A dial indicator's plunger sticks out of the top of the case. This part closes its upper end: fingers lift the plunger by it, and it stops the plunger's outward travel.

- Plunger: 4.46 mm diameter, end face square, with an M2.5 hole 6 mm deep on its axis. The end face is the datum.
- A rubber ring of 1.5 mm cord is stretched over the plunger's last 1.5 mm. The part must press on it around its crest circle, 6 mm across.
- The ring lands on a fixed flange of 8 mm diameter; the part should not stand out beyond it.
- Pull on the plunger against this stop: up to 100 N.
- Used tip up, the plunger returns with only about 0.04 N to spare, so weight counts.
- Oily fingers, workshop dust.
- 10,000 a year.

Weight picks the material. In aluminium 6061 the cap weighs 0.7 g; in steel it would weigh about 1.35 g more, and that 0.013 N is a third of the spare return force.

It is turned from bar, threaded, knurled and anodised black. The head is 7.5 mm across and 5.7 mm long, inside the 8 mm flange. After its edge chamfer the end face is still flat to 6.9 mm, so it bears fully on the ring's 6 mm crest circle.

The M2.5 stud is 5 mm long and cannot bottom in the 6 mm hole. A neck of 1.8 mm diameter at the shoulder gives the thread a run-out, so the face seats squarely. At 100 N that neck carries 100/2.54 = 39 MPa, far below the alloy's yield.

Diamonds 0.09 mm high give oily fingers a grip. They stop 0.4 mm short of both ends, which leaves the chamfers clean.

The model, in FreeCAD:

```python
"""Top cap."""

from math import hypot, pi
import FreeCAD as App
import Part
from FreeCAD import Vector

END_THREAD = 2.5
END_THREAD_L = 5
END_NECK_D, END_NECK_L = 1.8, 1.4  # thread relief
CAP_D, CAP_L, CAP_EDGE = 7.5, 5.7, 0.3
KNURL_PITCH, KNURL_ROW, KNURL_DEPTH = 0.6, 0.5, 0.09  # flat-topped diamonds


def threaded_end(thread, length, neck_d, neck_l):
    """A stud below z = 0, with a neck at its shoulder."""
    neck = Part.makeCylinder(neck_d / 2, neck_l, Vector(0, 0, -neck_l))
    chamfer = (thread - neck_d) / 2
    tip = Part.makeCone(neck_d / 2, thread / 2, chamfer, Vector(0, 0, -length))
    stud = Part.makeCylinder(
        thread / 2, length - neck_l - chamfer, Vector(0, 0, -length + chamfer)
    )
    return stud.multiFuse([tip, neck])


def knurl(d, start, end):
    """Rows of diamonds that stand on a core and reach diameter d."""
    count, rows = round(pi * d / KNURL_PITCH), int((end - start) / KNURL_ROW)
    wide, long = KNURL_PITCH / 4, KNURL_ROW / 2
    depth = 1.3 * KNURL_DEPTH
    # the flanks slope at 45 degrees, so the root is wider by the depth on each side
    grow = 1 + depth * hypot(wide, long) / (wide * long)
    top = [(wide, 0), (0, long), (-wide, 0), (0, -long), (wide, 0)]
    root = [(y * grow, z * grow) for y, z in top]
    diamond = Part.makeLoft(
        [
            Part.makePolygon([Vector(d / 2, y, z) for y, z in top]),
            Part.makePolygon([Vector(d / 2 - depth, y, z) for y, z in root]),
        ],
        True,  # solid
        True,  # ruled
    )
    diamonds = []
    for row in range(1, rows):
        height = (start + end) / 2 + (row - rows / 2) * KNURL_ROW
        for k in range(count):
            angle = (k + row / 2 + 1 / 4) * 360 / count
            diamonds.append(
                diamond.rotated(Vector(0, 0, 0), Vector(0, 0, 1), angle).translated(
                    Vector(0, 0, height)
                )
            )
    return Part.makeCompound(diamonds)


cap = Part.makeCylinder(CAP_D / 2 - KNURL_DEPTH, CAP_L)
rims = [edge for edge in cap.Edges if isinstance(edge.Curve, Part.Circle)]
cap = cap.makeChamfer(CAP_EDGE - KNURL_DEPTH, rims)
cap = cap.fuse(threaded_end(END_THREAD, END_THREAD_L, END_NECK_D, END_NECK_L))
cap = cap.fuse(knurl(CAP_D, CAP_EDGE, CAP_L - CAP_EDGE))

result = cap
Part.show(result)
```
